A measuring cell that gives off very faint light sits in an aluminium box at 28 °C, and no room light may enter round its flat screwed-on cover. The box's opening has a step 2 mm below the face that the cover rests on. The step's outline is 184 × 96 mm, with corners cut off by 20.5 mm at 45° and rounded to 10 mm, and its ledge is about 3 mm wide. The cover is 1.5 mm aluminium sheet, held by four M4 screws in its corners, 170 × 82 mm apart, and the cell's holder comes within 4 mm of it. This part closes the joint between step and cover; it is glued to the cover, and comes off with it for service. Make 600 a year.

Light gets through any gap, so the seal must stay pressed on the whole ledge, whatever the flatness of cover and box. I use black foam 3 mm thick in the 2 mm step: the cover squeezes it by a third and then stops on the metal, so the squeeze doesn't depend on how hard the screws are turned.

That holds near the screws. Between them the foam bows the cover. If it pushes back with 15 kPa at that squeeze, 2.7 mm of ledge gives 0.04 N/mm on half the cover's width, a beam of 50 × 1.5 mm over 170 mm. Even the full push, which eases as the cover bows, would bow it by only 0.45 mm. At least 0.5 mm of squeeze is left there, so the seal stays pressed on the whole ledge. Firmer foam would leave less, and with 30 kPa the bow could near 0.9 mm: order none that pushes back with more than 15 kPa when squeezed by a third.

The seal is a full sheet, not a ring. A ring with a 3 mm border would stretch and twist when it is placed; the sheet keeps its shape, and it also lines the cover against stray light and heat. It clears the cell's holder by 1 mm.

The outline follows the step with 0.3 mm of play, 183.4 × 95.4 mm, which leaves 2.7 mm of foam on the straight ledges. It has no holes, so one stroke of a steel-rule die cuts it.

The model, in build123d:

```python
"""Detector seal, as cut.

x counts from the analyzer's middle and y up from its underside; z = 0 is the face that lies on the ledge.
"""

import math
from build123d import *

WAY = {"+X": (1, 0, 0), "-X": (-1, 0, 0), "+Y": (0, 1, 0), "-Y": (0, -1, 0), "+Z": (0, 0, 1), "-Z": (0, 0, -1)}
DETECTOR_X = (325, 513)
DETECTOR_Z = (328, 428)
DETECTOR_WALL, DETECTOR_LIP, DETECTOR_SEAL, DETECTOR_CORNER = 5, 2, (3, 2), 24
ADD = Mode.ADD


def outline(*points):
    """A sketch through corners (u, v) or (u, v, radius)."""
    corners, edges = [], []
    for before, here, after in zip(points[-1:] + points[:-1], points, points[1:] + points[:1]):
        p = Vector(*here[:2])
        a, b = (Vector(*before[:2]) - p).normalized(), (Vector(*after[:2]) - p).normalized()
        radius, half = here[2] if len(here) > 2 else 0, math.radians(a.get_angle(b)) / 2
        back = radius / math.tan(half)
        corners.append((p + a * back, p + (a + b).normalized() * (radius / math.sin(half) - radius) if radius else None, p + b * back))
    for (start, middle, end), following in zip(corners, corners[1:] + corners[:1]):
        if middle is not None:
            edges.append(Edge.make_three_point_arc(start, middle, end))
        if (following[0] - end).length > 1e-6:
            edges.append(Edge.make_line(end, following[0]))
    return Face(Wire(edges))


def prism(axis, sketches, start, end, mode=ADD):
    """Extrudes sketches along an axis; their u and v are the two other axes, in the order x, y, z."""
    plane = {"X": Plane.YZ.offset(start), "Y": Plane.XZ.offset(-start), "Z": Plane.XY.offset(start)}[axis]
    faces = [plane * s for s in (sketches if isinstance(sketches, list) else [sketches])]
    extrude(faces, amount=abs(end - start), dir=WAY[("+" if end > start else "-") + axis], mode=mode)


def detector_room(wall):
    """An outline so far inside the box's sides, with its corners cut off to pass the cover's screws."""
    (left, right), (low, top), cut = DETECTOR_X, DETECTOR_Z, DETECTOR_CORNER - (DETECTOR_WALL - wall) / 2
    half = [(right - cut, low + wall), (right - wall, low + cut), (right - wall, top - cut), (right - cut, top - wall)]
    return outline(*[(*p, 10) for p in half + [(left + right - x, z) for x, z in half[::-1]]])


with BuildPart() as seal:
    prism("Z", detector_room(DETECTOR_LIP + 0.3), 0, DETECTOR_SEAL[0])

result = seal.part
```
